Four push buttons on a game table, one to start and three to choose, sit together on a plate that closes a round opening. Measure from the opening's centre.

- The opening is 148 mm across. Nothing may foul it when the plate is dropped in with its buttons fitted.
- Buttons have an M24 thread and a ring nut of 32 mm below. The start button's head is 28 mm round; the others are 33 mm square.
- The table has three screw holes for 2.9 mm screws on a 159 mm circle, at 30, 150 and 270 degrees from the right.
- Other fittings leave 90 mm free around the centre.
- Players slap the buttons, and drinks get spilt. The plate is in full view and should be coloured through.
- 300 a year.

Acrylic sheet comes coloured through, and a laser leaves its edge clean enough to show, so the plate needs no paint. It is a 170 mm disc, which covers the opening by 11 mm all round and stays inside the free space.

The start button goes in the middle. One chooser is 36 mm behind it, which leaves 5.5 mm between heads and 4 mm between nuts. The other two are 45 mm to either side and 33 mm forward. That puts their nuts 72 mm from the centre at most, 2 mm inside the opening's edge, so the plate drops in ready built. Button holes are 24.3 mm.

The three screws fall between the choosers, where their heads are clear of the buttons. Their 3.4 mm holes are drilled. Laser and drill leave stress in the edges, and the alcohol in a spilt drink can crack stressed acrylic, so the plate is then annealed at about 80 °C. I take 5 mm sheet for the slaps; acrylic is brittle, so that thickness has to be proved by a test on a finished plate.

CAD program (CadQuery, mm):

```python
"""Control plate."""

import math
import cadquery as cq

CLEAR = {3: 3.4, 4: 4.5, 5: 5.5, 6: 6.6, 8: 9, 10: 11, 12: 13.5}  # clearance holes, ISO 273 medium


def on_circle(d, count, start=0):
    return [(d / 2 * math.cos(a), d / 2 * math.sin(a)) for a in (math.radians(start + 360 * k / count) for k in range(count))]


CONTROL_D = 170
CONTROL_T = 5
BUTTON_HOLE = 24.3
BUTTONS = [(-45, -33, 35), (45, -33, -35), (0, 36, 0)]  # x, y and turn
CONTROL_SCREWS = on_circle(159, 3, 30)

result = (
    cq.Workplane("XY")
    .circle(CONTROL_D / 2)
    .pushPoints([(0, 0), *[b[:2] for b in BUTTONS]])
    .circle(BUTTON_HOLE / 2)
    .pushPoints(CONTROL_SCREWS)
    .circle(CLEAR[3] / 2)
    .extrude(CONTROL_T)
)
```
